This cover closes the back of a machine base and carries its connections. The fitter takes it off whenever he needs the electrics. Datum: x from the middle, z from the base's underside, depth forward from the finished rear face.

The base is 690 wide and 105 high. Its side frames and their bottom flanges end 14 deep; the flanges reach inward to x ±289. The deck ends 4.5 deep and has a rebate 1.5 deep along its rear top edge, in to a depth of 14. Four M4 threaded posts end 1.5 deep: at x ±325, z 91 and x ±329, z 21.

To be mounted: a mains inlet (body 46 x 26.4, flange 52 x 50, screws 40 apart vertically), a 60 mm fan, 25 thick, with holes on a 50 square, an M12 round socket and an M4 earth stud. Two motors, 56 wide, hang at x ±160 and come within 36 of the rear face. Fingers must not reach the fan. Quantity: 200 a year.

A thin sheet gets its stiffness here from flanges on all four sides: 14 mm at the top and ends, 23 mm at the bottom. I take 1.5 mm steel, laser-cut and folded. The top flange fills the deck's rebate. The flanges stop 3.5 short of each corner, so the bends don't run into one another. Beyond x ±287 the bottom return is cut back to 14 mm, which clears the side frames' flanges.

Four 4.5 mm holes meet the posts, so four screws free the cover.

All connections sit at z = 50. The fan is in the middle, between the two motors, where its 25 mm depth is free. It blows through nine slots 4 mm wide, cut straight into the sheet: about 1,600 mm² of opening, and no separate guard. The inlet is at x = -260 with the earth stud 50 mm beside it, which keeps that lead short; the socket is at x = 80.

The model, in CadQuery:

```python
"""Rear cover."""

import math
import cadquery as cq

BOTH = (-1, 1)
CLEARANCE = {3: 3.4, 4: 4.5, 5: 5.5, 6: 6.6}
BASE_W, BASE_H = 690, 105
HALF = BASE_W / 2
RIM = 14
RETURN = 23
SHEET, BEND_R = 1.5, 1.5
DECK_T = 10
SIDE_WEB, SIDE_LEDGE, SIDE_FLANGE, SIDE_T = 10, 40, 56, 8  # side frames: how far web, ledge and flange reach in from the outer face; thickness of ledge and flange
SIDE_RIB = 12
TRAY_POST_Z = 21
REAR_Z, INLET_X, EARTH_X, FAN_X, SOCKET_X = 50, -260, -210, 0, 80
INLET_CUT = (47.5, 27.5)
INLET_HOLES = 40
FAN_HOLES = 50

DECK_LOW = BASE_H - DECK_T
REAR_POSTS = [(s * (HALF - SIDE_LEDGE / 2), DECK_LOW - SIDE_T / 2) for s in BOTH]
TRAY_POSTS = [(s * (HALF - SIDE_WEB - SIDE_RIB / 2), TRAY_POST_Z) for s in BOTH]
INLET_EARS = [(INLET_X, REAR_Z + s * INLET_HOLES / 2) for s in BOTH]
FAN_SCREWS = [(FAN_X + u * FAN_HOLES / 2, REAR_Z + v * FAN_HOLES / 2) for u in BOTH for v in BOTH]

bend = SHEET + BEND_R  # outer radius
relief = bend + 0.5

# rear wall with the return below and the rim above
cover = (
    cq.Workplane("YZ")
    .moveTo(-RETURN, 0)
    .lineTo(-bend, 0)
    .tangentArcPoint((0, bend), relative=False)
    .lineTo(0, BASE_H - bend)
    .tangentArcPoint((-bend, BASE_H), relative=False)
    .lineTo(-RIM, BASE_H)
    .lineTo(-RIM, BASE_H - SHEET)
    .lineTo(-bend, BASE_H - SHEET)
    .tangentArcPoint((-SHEET, BASE_H - bend), relative=False)
    .lineTo(-SHEET, bend)
    .tangentArcPoint((-bend, SHEET), relative=False)
    .lineTo(-RETURN, SHEET)
    .close()
    .extrude(HALF - relief, both=True)
)

# rims at the sides
sides = (
    cq.Workplane("XY", origin=(0, 0, relief))
    .moveTo(0, 0)
    .lineTo(HALF - bend, 0)
    .tangentArcPoint((HALF, -bend), relative=False)
    .lineTo(HALF, -RIM)
    .lineTo(HALF - SHEET, -RIM)
    .lineTo(HALF - SHEET, -bend)
    .tangentArcPoint((HALF - bend, -SHEET), relative=False)
    .lineTo(0, -SHEET)
    .mirrorY()
    .extrude(BASE_H - 2 * relief)
)
cover = cover.union(sides)

# the return clears the sides' flanges
notches = (
    cq.Workplane("XY")
    .pushPoints([(s * (HALF - (SIDE_FLANGE + 2) / 2), -(RETURN + RIM) / 2) for s in BOTH])
    .rect(SIDE_FLANGE + 2, RETURN - RIM)
    .extrude(SHEET)
)
cover = cover.cut(notches)

inlet = (
    cq.Workplane("XZ")
    .center(INLET_X, REAR_Z)
    .rect(*INLET_CUT)
    .extrude(SHEET)
    .edges("|Y")
    .fillet(1)
)
cover = cover.cut(inlet)

# fan grille
grille = cq.Workplane("XZ")
for k in range(-4, 5):
    width = round(2 * math.sqrt(28 ** 2 - (6 * k) ** 2))
    grille = grille.moveTo(FAN_X, REAR_Z + 6 * k).slot2D(width, 4)
cover = cover.cut(grille.extrude(SHEET))

# round holes in the rear wall
for d, places in (
    (CLEARANCE[4], FAN_SCREWS + REAR_POSTS + TRAY_POSTS),
    (CLEARANCE[3], INLET_EARS),
    (4, [(EARTH_X, REAR_Z)]),
    (12.2, [(SOCKET_X, REAR_Z)]),
):
    cover = cover.cut(cq.Workplane("XZ").pushPoints(places).circle(d / 2).extrude(SHEET))

result = cover
```
